- Front end shield of a servo motor. It bolts the motor to the machine and carries the front bearing.
- Datum: mounting face. Distances run toward the motor; angles are seen from the rear.
- Machine: 80 mm recess, 3.2 mm deep, for a j6 pilot; four M6 screws on a 100 mm circle at 45°, 135°, 225° and 315°.
- Bearing 17 x 47 x 14, front face at 6.2 mm, located both ways along the shaft.
- Housing: 89.4 mm square, front face at 9.9 mm, bore 79 mm. M4 threads on a 94 mm circle at 60°, 150°, 240° and 330°. A 3 mm dowel stands 3 mm out at radius 45.3 mm, 114°.
- Live winding: from radius 22.4 mm at 26.1 mm to radius 34 mm at 22.9 mm. Keep 3 mm of air.
- Loads: 611 N radial at the bearing, 11.15 N m.
- Dust-tight joint to the housing. Space 105 mm square. 10,000 a year.

The bearing and the pilot must share one axis, so both are cut in one clamping. Ribs, pockets and rim can stay as cast, and at 10,000 a year a die in A380 pays.

The bearing sits between a shoulder of 41 mm bore and a circlip groove, in a hub with 4 mm of wall. Eight ribs, 2.4 mm thick at their crests, tie the hub to the spigot. The web between them is about 3.9 mm thick. The hub's end is bevelled by 2 mm, which keeps 3.1 mm of air to the winding.

The M4 heads must lie below the mounting face, so they sit in counterbores 8 mm wide and 4.6 mm deep. Those reach exactly to the flat side of an 89.4 mm square and would break through it. A bulge of 6 mm radius round each screw gives them about 1.7 mm of wall after draft.

The spigot is 6 mm long and carries an O-ring groove for the dust seal.

CAD program (FreeCAD, mm):

```python
"""Front flange."""

import FreeCAD as App
import Part
from FreeCAD import Vector
import math

FRAME = 89.4
HALF = FRAME / 2
DRAFT = 1.5
STOCK = 0.5  # left on cast faces that are machined
LEAD_IN, HOLE_LEAD_IN = 0.5, 0.3
SLIP = 0.03  # a spigot is so much smaller than its bore
BOLT_CIRCLE, MOUNT_HOLE = 100, 7
SCREW_R = 47
FLANGE_SCREWS = (60, 150, 240, 330)
DOWEL_D, DOWEL_L, DOWEL_IN = 3, 10, 7
FRONT_DOWEL = (45.3, 114)
CLEAR = {2.5: 2.9, 3: 3.4, 4: 4.5}
GROOVE_W = 2
GROOVE_DEPTH = 1.15
FLANGE_T, FLANGE_CORNER = 9.9, 7
BULGE_R, BULGE_BLEND = 6, 4
PILOT_D, PILOT_H = 80, 2.74  # IEC 60072 spigot 80 j6
RELIEF_D, RELIEF_H = 53.3, 2.87
COUNTERBORE_D, COUNTERBORE_DEPTH = 8, 4.6
FRONT_BEARING = (17, 47, 14)  # 6303
FRONT_BEARING_AT = 6.2
FRONT_BEARING_END = FRONT_BEARING_AT + FRONT_BEARING[2]
CLIP_GROOVE_D = 49.5
CLIP_GROOVE_W = 1.85
CLIP_T = 1.75
FLANGE_HUB_D, FLANGE_HUB_END, FLANGE_LIP_D = 55, 22, 41
FLANGE_HUB_BEVEL = 2  # keeps 3 mm of air to the end turns
FLANGE_WEB, FLANGE_RIBS, FLANGE_RIB_TOP = 1.2, 8, 12
RIM_GROOVE = (40.3, 42.5, 5.4)  # inner and outer radius and floor
DIMPLE_R, DIMPLES, DIMPLE_D, DIMPLE_DEPTH = 47.5, (33, 123, 213, 303), 4.6, 7.5
RIB_T = 2.4
SPIGOT_L, SPIGOT_WALL, SPIGOT_GROOVE_AT = 6, 3.5, 2
FRONT_BORE = 79
ORIGIN, Z_AXIS = Vector(0, 0, 0), Vector(0, 0, 1)


def sin(angle):
    return math.sin(math.radians(angle))


def cos(angle):
    return math.cos(math.radians(angle))


def tan(angle):
    return math.tan(math.radians(angle))


def polar(radius, angle, z=0):
    return Vector(radius * cos(angle), radius * sin(angle), z)


def ring_of(radius, angles, z=0):
    return [polar(radius, angle, z) for angle in angles]


def line(start, end):
    return Part.LineSegment(start, end).toShape()


def arc(centre, start, end):
    """The shorter arc about centre from start to end."""
    out = (start + end) * 0.5 - centre
    out.normalize()
    return Part.Arc(start, centre + out * start.distanceToPoint(centre), end).toShape()


def section(*corners):
    """A half section through (radius, z) or (radius, z, fillet radius), revolved about z."""
    points = [Vector(corner[0], 0, corner[1]) for corner in corners]
    runs = []  # the points where each corner begins and ends, with its arc's middle
    for i, corner in enumerate(corners):
        point = points[i]
        if len(corner) < 3:
            runs.append((point,))
            continue
        back = points[i - 1] - point
        ahead = points[(i + 1) % len(points)] - point
        half_angle = back.getAngle(ahead) / 2
        back.normalize()
        ahead.normalize()
        middle = back + ahead
        middle.normalize()
        reach = corner[2] / math.tan(half_angle)
        gap = corner[2] / math.sin(half_angle) - corner[2]
        runs.append((point + back * reach, point + middle * gap, point + ahead * reach))
    edges = []
    for i, run in enumerate(runs):
        if len(run) == 3:
            edges.append(Part.Arc(*run).toShape())
        edges.append(line(run[-1], runs[(i + 1) % len(runs)][0]))
    return Part.Face(Part.Wire(edges)).revolve(ORIGIN, Z_AXIS, 360)


def drilled(diameter, depth):
    """A blind hole from z = 0 down, with lead-in and drill point."""
    r = diameter / 2
    return section((0, 0), (r + HOLE_LEAD_IN, 0), (r, -HOLE_LEAD_IN), (r, -depth), (0, -depth - r / tan(70)))


MOUNT_HOLES = ring_of(BOLT_CIRCLE / 2, (45, 135, 225, 315))


def spigot_profile(bore):
    """(radius, distance from the joint face) along a spigot with its O-ring groove."""
    r, floor = (bore - SLIP) / 2, bore / 2 - GROOVE_DEPTH
    return [(r, 0), (r, SPIGOT_GROOVE_AT), (floor, SPIGOT_GROOVE_AT), (floor, SPIGOT_GROOVE_AT + GROOVE_W),
            (r, SPIGOT_GROOVE_AT + GROOVE_W), (r, SPIGOT_L - LEAD_IN), (r - LEAD_IN, SPIGOT_L)]


def pocket_outline(inner, outer, inset, z):
    """The outline between two ribs, moved inward by inset."""
    pitch, corner = 360 / FLANGE_RIBS, 2.5
    near, far = inner + corner, outer - corner
    near_angle = math.degrees(math.asin((RIB_T / 2 + corner) / near))
    far_angle = math.degrees(math.asin((RIB_T / 2 + corner) / far))
    centres = [polar(near, near_angle, z), polar(far, far_angle, z),
               polar(far, pitch - far_angle, z), polar(near, pitch - near_angle, z)]
    first, last = polar(corner - inset, -90), polar(corner - inset, pitch + 90)
    inner, outer = inner + inset, outer - inset
    p = [polar(inner, near_angle, z), centres[0] + first, centres[1] + first, polar(outer, far_angle, z),
         polar(outer, pitch - far_angle, z), centres[2] + last, centres[3] + last, polar(inner, pitch - near_angle, z)]
    middle = Vector(0, 0, z)
    return Part.Wire([arc(centres[0], p[0], p[1]), line(p[1], p[2]), arc(centres[1], p[2], p[3]), arc(middle, p[3], p[4]),
                      arc(centres[2], p[4], p[5]), line(p[5], p[6]), arc(centres[3], p[6], p[7]), arc(middle, p[7], p[0])])


def flange_pocket(inner, outer):
    """The room between two ribs."""
    depth = FLANGE_RIB_TOP - FLANGE_WEB
    pocket = Part.makeLoft([pocket_outline(inner, outer, 0, FLANGE_RIB_TOP),
                            pocket_outline(inner, outer, depth * tan(DRAFT), FLANGE_WEB)], True, True)
    return pocket.makeFillet(1.5, [e for e in pocket.Edges if e.CenterOfMass.z < FLANGE_WEB + 0.01])


def dimple():
    return section((0, 0), (DIMPLE_D / 2, 0), (DIMPLE_D / 2 - 0.3, -DIMPLE_DEPTH, 1), (0, -DIMPLE_DEPTH))


def plate_outline(inset, z):
    """The rounded square with a bulge at each screw, moved inward by inset."""
    half, straight = HALF - inset, HALF - FLANGE_CORNER
    bulge = polar(SCREW_R, FLANGE_SCREWS[0], z)
    blend_y = HALF + BULGE_BLEND
    aside = math.sqrt((BULGE_R + BULGE_BLEND) ** 2 - (blend_y - bulge.y) ** 2)
    right, left = Vector(bulge.x + aside, blend_y, z), Vector(bulge.x - aside, blend_y, z)
    share = (BULGE_R - inset) / (BULGE_R + BULGE_BLEND)
    p = [Vector(half, straight, z), Vector(straight, half, z), Vector(right.x, half, z),
         bulge + (right - bulge) * share, bulge + (left - bulge) * share,
         Vector(left.x, half, z), Vector(-straight, half, z)]
    side = [arc(Vector(straight, straight, z), p[0], p[1]), line(p[1], p[2]), arc(right, p[2], p[3]),
            arc(bulge, p[3], p[4]), arc(left, p[4], p[5]), line(p[5], p[6])]
    return Part.Wire([edge.rotated(ORIGIN, Z_AXIS, angle - FLANGE_SCREWS[0]) for angle in FLANGE_SCREWS for edge in side])


def flange_casting():
    parting, spigot_end = FLANGE_T + STOCK, FLANGE_T + SPIGOT_L + STOCK
    bore, hub, spigot = FRONT_BEARING[1] / 2 - STOCK, FLANGE_HUB_D / 2, FRONT_BORE / 2
    nose, lip, wall = -RELIEF_H - STOCK, FLANGE_LIP_D / 2 - STOCK, spigot - SPIGOT_WALL
    casting = Part.makeLoft([plate_outline(0, parting),
                             plate_outline((parting + STOCK) * tan(DRAFT), -STOCK)], True, True)
    # Pilot, bearing hub and spigot
    casting = casting.cut(Part.makeCylinder(spigot - 1, 2 * FLANGE_HUB_END, Vector(0, 0, -FLANGE_HUB_END)))
    casting = casting.fuse(section(
        (bore, nose), (PILOT_D / 2 + STOCK, nose), (PILOT_D / 2 + STOCK + 0.1, -STOCK), (spigot + STOCK + 0.2, parting),
        (spigot + STOCK, spigot_end), (wall, spigot_end), (wall - 0.2, FLANGE_RIB_TOP, 0.6), (hub + 0.4, FLANGE_RIB_TOP, 0.6),
        (hub, FLANGE_HUB_END - FLANGE_HUB_BEVEL), (hub - FLANGE_HUB_BEVEL, FLANGE_HUB_END), (lip, FLANGE_HUB_END),
        (lip - 0.2, FRONT_BEARING_END - STOCK), (bore - 0.6, FRONT_BEARING_END - STOCK, 0.6))).removeSplitter()
    # Pockets between the ribs, and a groove and four dimples that keep the rim's walls even
    pocket = flange_pocket(hub + 1, wall - 0.8)
    for i in range(FLANGE_RIBS):
        casting = casting.cut(pocket.rotated(ORIGIN, Z_AXIS, i * 360 / FLANGE_RIBS))
    near, far, floor = RIM_GROOVE
    casting = casting.cut(section((near, parting + 0.01), (near + 0.2, floor, 0.7), (far - 0.2, floor, 0.7), (far, parting + 0.01)))
    for point in ring_of(DIMPLE_R, DIMPLES, parting):
        casting = casting.cut(dimple().translated(point))
    # Cored mounting holes and screw pockets
    for point in MOUNT_HOLES:
        casting = casting.cut(Part.makeCone(MOUNT_HOLE / 2 - 0.3, MOUNT_HOLE / 2 - 0.8, parting + STOCK, point - Vector(0, 0, STOCK)))
    for point in ring_of(SCREW_R, FLANGE_SCREWS, -STOCK):
        casting = casting.cut(Part.makeCone(COUNTERBORE_D / 2 - 0.3, COUNTERBORE_D / 2 - 0.6, COUNTERBORE_DEPTH, point))
        casting = casting.cut(Part.makeCone(CLEAR[4] / 2 - 0.1, CLEAR[4] / 2 - 0.6, parting + STOCK, point))
    return casting


bore, pilot, outside = FRONT_BEARING[1] / 2, PILOT_D / 2, FRAME
groove_from = FRONT_BEARING_AT - CLIP_T
flange = flange_casting()
# Mounting face, pilot, a rim round the bore that stands 0.13 mm proud of the pilot's face, circlip groove and bearing seat
flange = flange.cut(section(
    (0, -5), (outside, -5), (outside, 0), (pilot, 0), (pilot, LEAD_IN - PILOT_H), (pilot - LEAD_IN, -PILOT_H),
    (RELIEF_D / 2 + RELIEF_H - PILOT_H, -PILOT_H), (RELIEF_D / 2, -RELIEF_H), (bore + LEAD_IN, -RELIEF_H), (bore, LEAD_IN - RELIEF_H),
    (bore, groove_from), (CLIP_GROOVE_D / 2, groove_from), (CLIP_GROOVE_D / 2, groove_from + CLIP_GROOVE_W),
    (bore, groove_from + CLIP_GROOVE_W), (bore, FRONT_BEARING_END), (FLANGE_LIP_D / 2, FRONT_BEARING_END),
    (FLANGE_LIP_D / 2, FLANGE_HUB_END + 1), (0, FLANGE_HUB_END + 1)))
# Joint face and spigot
inside = FRONT_BORE / 2 - SPIGOT_WALL - 1
flange = flange.cut(section(
    (outside, FLANGE_T), *[(r, FLANGE_T + z) for r, z in spigot_profile(FRONT_BORE)], (inside, FLANGE_T + SPIGOT_L),
    (inside, FLANGE_HUB_END), (outside, FLANGE_HUB_END)))
for point in MOUNT_HOLES:
    flange = flange.cut(Part.makeCylinder(MOUNT_HOLE / 2, FLANGE_T + 2, point - Vector(0, 0, 1)))
    flange = flange.cut(Part.makeCone(MOUNT_HOLE / 2 + LEAD_IN, MOUNT_HOLE / 2, LEAD_IN, point))
for point in ring_of(SCREW_R, FLANGE_SCREWS):
    flange = flange.cut(Part.makeCylinder(CLEAR[4] / 2, FLANGE_T + 2, point - Vector(0, 0, 1)))
    flange = flange.cut(Part.makeCylinder(COUNTERBORE_D / 2, COUNTERBORE_DEPTH, point))
flange = flange.cut(drilled(DOWEL_D + 0.1, DOWEL_L - DOWEL_IN + 1).translated(polar(*FRONT_DOWEL, FLANGE_T)))

result = flange.removeSplitter()
Part.show(result)
```
